Design the foot that carries a small robot arm on a bench. We need 800 a year. Heights are from the bench, angles from one bolt.

- Bench: four M6 on a 110 mm circle; two 5 mm dowels, 3 mm proud, 110 mm apart on a line that runs at 135° and lies 10 mm off centre toward 225°.
- Above: the base joint's fixed flange, 84 mm across, outer face at 59.5. It has twelve radial M4 threads at 66.5 and, at 90°, a 3 mm dowel 2 mm proud. A 10 mm rubber band covers the screws.
- The turning housing, 98 mm across, starts at 73. Its seal ring, bore 90.4, runs on your top face at 71.5.
- Cable socket: M20 x 1.5 thread, axis at 34, direction 135°.
- Below: a 95 mm cover with its gasket, four M3 on 86 mm.
- Inside: an M3 earth screw, reached from below, and an M3 cable post.

Peak load is 107 N m twisting and about 120 tilting. Indoors, IP54.

Tilting puts at most about 120 / 0.110 = 1,090 N on one bolt, which an M6 carries easily, so access and sealing shape the foot.

It is A356, gravity die cast, then milled and drilled. A sand core forms the inside, which is wider than the openings above and below it. Four arches in the skirt let a key reach the bolts, and each head has 6 mm of metal under it. The die parts through two of the ribs between the arches, so each half forms two of them without slides. The wall is 4.3 mm at the waist.

At the top, an 84 mm socket takes the joint's flange. It runs on 4.5 mm past the top face as a thin neck inside the seal ring. That leaves 9.5 mm of metal beyond the M4 centres, where stopping at the face would leave 5.

A 28 mm boss gives the cable socket a flat seat. A 76 mm opening underneath lets fingers in to the wiring, and a lug above its edge carries the earth screw and the post.

The part in FreeCAD (millimetres):

```python
"""Foot."""

import math
import FreeCAD as App
import Part
from FreeCAD import Vector

CLEARANCE = {2.5: 2.9, 3: 3.4, 4: 4.5, 6: 6.6}
COUNTERBORE = {3: 6.5, 6: 10.5}
SUNK_HEAD = 2.24  # ISO 10642 head, in thread diameters
LEAD_IN = 0.5
SEAM_GAP, BAND_T, HEAD_SINK = 1.5, 1.5, 0.1
SOCKET_WALL, NECK_WALL, NECK_L = 7, 2.8, 4.5  # a socket runs on into the housing's mouth, two diameters past its screws
PIN_D = 3
PIN_NOTCH = 3.2
FOOT_D, FOOT_FLANGE, FOOT_TOP = 126, 10, 71.5
FOOT_FLARE = [(59.5, FOOT_FLANGE), (54, 22), (49.8, 42), (49, 62)]
FOOT_ROOM, FOOT_OPENING, LUG_W, LUG_R, LUG_Z, LUG_T, LUG_FACE_D = 80, 76, 24, 22, 9, 6, 71
ARCH_BACK, ARCH_D, ARCH_FLARE = 44, 56, 50
BOLT_PCD, BOLT_SEAT = 110, 6
DOWEL_D, DOWEL_DEPTH, DOWEL_OFFSET, DOWEL_SLOT = 5, 4, 10, 7
COVER_D = 96
COVER_RECESS = 4.2
COVER_PCD = 86
INLET_ANGLE = 135
INLET_Z = 34
INLET_FACE = 57
INLET_BOSS = 28
INLET_THREAD = 20
LUG_ANGLE, LUG_HOLES = 315, [(28, -6), (30, 6)]  # tie post and earth screw

# The large joint, which the foot carries
seam = 98  # diameter at the turning seam
band = 10
seam_screws = (4, 12)  # thread, count
socket_d, socket_l = seam - 2 * SOCKET_WALL, band + 2
neck_d = socket_d + 2 * NECK_WALL
flange_z = -SEAM_GAP - socket_l
seam_z = -SEAM_GAP - band / 2
neck_z = NECK_L - SEAM_GAP
notch = neck_z - seam_z + PIN_D / 2 + 0.5

ORIGIN, Z = Vector(0, 0, 0), Vector(0, 0, 1)


def tan(angle):
    return math.tan(math.radians(angle))


def polar(r, angle, z=0):
    return Vector(r * math.cos(math.radians(angle)), r * math.sin(math.radians(angle)), z)


def spaced(count, phase=0):
    return [(k + phase) * 360 / count for k in range(count)]


def radial(r, angle, z):
    """A place on a cylinder, with its own z pointing outward."""
    turn = App.Rotation(Z, angle) * App.Rotation(Vector(0, 1, 0), 90)
    return App.Placement(polar(r, angle, z), turn).toMatrix()


def broken(points):
    """A turned outline (r, z); a third number breaks that corner by so much."""
    out = []
    for before, here, after in zip([points[-1], *points], points, [*points[1:], points[0]]):
        if len(here) == 2:
            out.append(here)
            continue
        for other in (before, after):
            share = here[2] / math.dist(here[:2], other[:2])
            out.append((here[0] + (other[0] - here[0]) * share, here[1] + (other[1] - here[1]) * share))
    return out


def section(points):
    """Radius across, z up."""
    return [Vector(-r, 0, z) for r, z in points]


def turned(outline):
    points = section(broken(outline))
    return Part.Face(Part.makePolygon(points + points[:1])).revolve(ORIGIN, Z, 360)


def ring_outline(bore, outside, z0, z1):
    return [(bore / 2, z0), (outside / 2, z0), (outside / 2, z1), (bore / 2, z1)]


def slot_prism(separation, width, height):
    """A slot along x, standing on z = 0."""
    x, r = separation / 2, width / 2
    curves = [
        Part.LineSegment(Vector(-x, -r, 0), Vector(x, -r, 0)),
        Part.Arc(Vector(x, -r, 0), Vector(x + r, 0, 0), Vector(x, r, 0)),
        Part.LineSegment(Vector(x, r, 0), Vector(-x, r, 0)),
        Part.Arc(Vector(-x, r, 0), Vector(-x - r, 0, 0), Vector(-x, -r, 0)),
    ]
    return Part.Face(Part.Wire([c.toShape() for c in curves])).extrude(Vector(0, 0, height))


def socket_neck():
    """What a socket has beyond its shoulder, in its joint's frame."""
    return turned(ring_outline(socket_d - 1, neck_d, -SEAM_GAP, neck_z))


def socket_cutter():
    """The seat for a joint's output flange, in that joint's frame: bore, band rebate, screw holes and the dowel's keyway."""
    thread, end, r = seam_screws[0], -SEAM_GAP, socket_d / 2
    sink = SUNK_HEAD * thread / 2
    bore = turned([(0, flange_z), (r, flange_z), (r, neck_z - LEAD_IN), (r + LEAD_IN, neck_z), (0, neck_z)])
    tools = [turned(ring_outline(seam - 2 * BAND_T, seam + 4, end - band, 0))]
    head_l = sink + HEAD_SINK - 0.9
    shank = Part.makeCylinder(CLEARANCE[thread] / 2, SOCKET_WALL, Vector(0, 0, -SOCKET_WALL))
    head = Part.makeCone(1, sink + HEAD_SINK + 0.1, head_l, Vector(0, 0, HEAD_SINK + 0.1 - head_l))
    for a in spaced(seam_screws[1], 0.5):
        place = radial(seam / 2 - BAND_T - HEAD_SINK, a, seam_z)
        tools += [shank.transformed(place), head.transformed(place)]
    tools.append(slot_prism(PIN_NOTCH, PIN_NOTCH, notch).translated(Vector(r, 0, neck_z - notch)))
    return bore.multiFuse(tools).removeSplitter()


def arches(back, r):
    cone = Part.makeCone(r, r + 20 * tan(ARCH_FLARE), 20)
    return [cone.transformed(radial(back, a, FOOT_FLANGE + 1)) for a in spaced(4)]


def foot_body():
    flare = Part.BSplineCurve()
    flare.interpolate(section(FOOT_FLARE))
    rest = Part.makePolygon(section([FOOT_FLARE[-1], (seam / 2, FOOT_TOP), (0, FOOT_TOP), (0, FOOT_FLANGE), FOOT_FLARE[0]]))
    body = Part.Face(Part.Wire([flare.toShape()] + rest.Edges)).revolve(ORIGIN, Z, 360)
    body = body.cut(arches(ARCH_BACK, ARCH_D / 2))
    flange = turned([(0, 0), (FOOT_D / 2, 0), (FOOT_D / 2, FOOT_FLANGE - 0.1), (ARCH_BACK - 2, FOOT_FLANGE + 1), (0, FOOT_FLANGE + 1)])
    body = body.fuse(flange).removeSplitter()
    boss = Part.makeCone(INLET_BOSS / 2 + 12 * tan(5), INLET_BOSS / 2, 12, Vector(0, 0, -12))
    return body.fuse(boss.transformed(radial(INLET_FACE, INLET_ANGLE, INLET_Z))).removeSplitter()


def foot_room():
    neck, step = socket_d / 2 - 2, FOOT_TOP - socket_l - 3
    room = turned([(0, FOOT_FLANGE), (52, FOOT_FLANGE, 2), (48.5, 24), (45.5, 42), (44.5, step - 3), (neck, step), (neck, FOOT_TOP + 20), (0, FOOT_TOP + 20)])
    room = room.cut(arches(FOOT_ROOM / 2, ARCH_D / 2 + 1))  # backs of the arches
    room = room.fuse(Part.makeCylinder(FOOT_OPENING / 2, 20 + FOOT_FLANGE, Vector(0, 0, -20))).removeSplitter()
    lug = Part.makeBox(20, LUG_W, LUG_T + 1.5, Vector(LUG_R, -LUG_W / 2, LUG_Z - 1.5))
    lug = lug.makeFillet(4, [e for e in lug.Edges if e.BoundBox.ZLength > LUG_T])
    return room.cut(lug.rotated(ORIGIN, Z, LUG_ANGLE))


def dowel_places():
    return [App.Rotation(Z, 45).multVec(Vector(-DOWEL_OFFSET, side * BOLT_PCD / 2, 0)) for side in (-1, 1)]


def lug_places():
    return [App.Rotation(Z, LUG_ANGLE).multVec(Vector(x, y, LUG_Z)) for x, y in LUG_HOLES]


hole, slot = dowel_places()
joint = Vector(0, 0, FOOT_TOP + SEAM_GAP)
part = foot_body().cut(foot_room())
part = part.fuse(socket_neck().translated(joint)).removeSplitter()
part = part.cut(socket_cutter().rotated(ORIGIN, Z, 90).translated(joint))
part = part.cut(Part.makeCylinder(COVER_D / 2, COVER_RECESS))
part = part.cut(Part.makeCylinder(LUG_FACE_D / 2, LUG_Z))  # bare seat for the earth lug, which faces the cover

holes = []
for a in spaced(4):
    holes.append(Part.makeCylinder(CLEARANCE[6] / 2, BOLT_SEAT, polar(BOLT_PCD / 2, a)))
    holes.append(Part.makeCylinder(COUNTERBORE[6] / 2, FOOT_FLANGE, polar(BOLT_PCD / 2, a, BOLT_SEAT)))
for a in spaced(4, 0.5):
    holes.append(Part.makeCylinder(3 / 2, FOOT_FLANGE + 1, polar(COVER_PCD / 2, a)))
for place in lug_places():
    holes.append(Part.makeCylinder(3 / 2, LUG_T, place))
holes.append(Part.makeCylinder(DOWEL_D / 2, DOWEL_DEPTH, hole))
holes.append(slot_prism(DOWEL_SLOT - DOWEL_D, DOWEL_D, DOWEL_DEPTH).rotated(ORIGIN, Z, 45 + 90).translated(slot))
inlet = Part.makeCylinder(INLET_THREAD / 2, 16, Vector(0, 0, -16))
holes.append(inlet.transformed(radial(INLET_FACE, INLET_ANGLE, INLET_Z)))

result = part.cut(holes).removeSplitter()
Part.show(result)
```
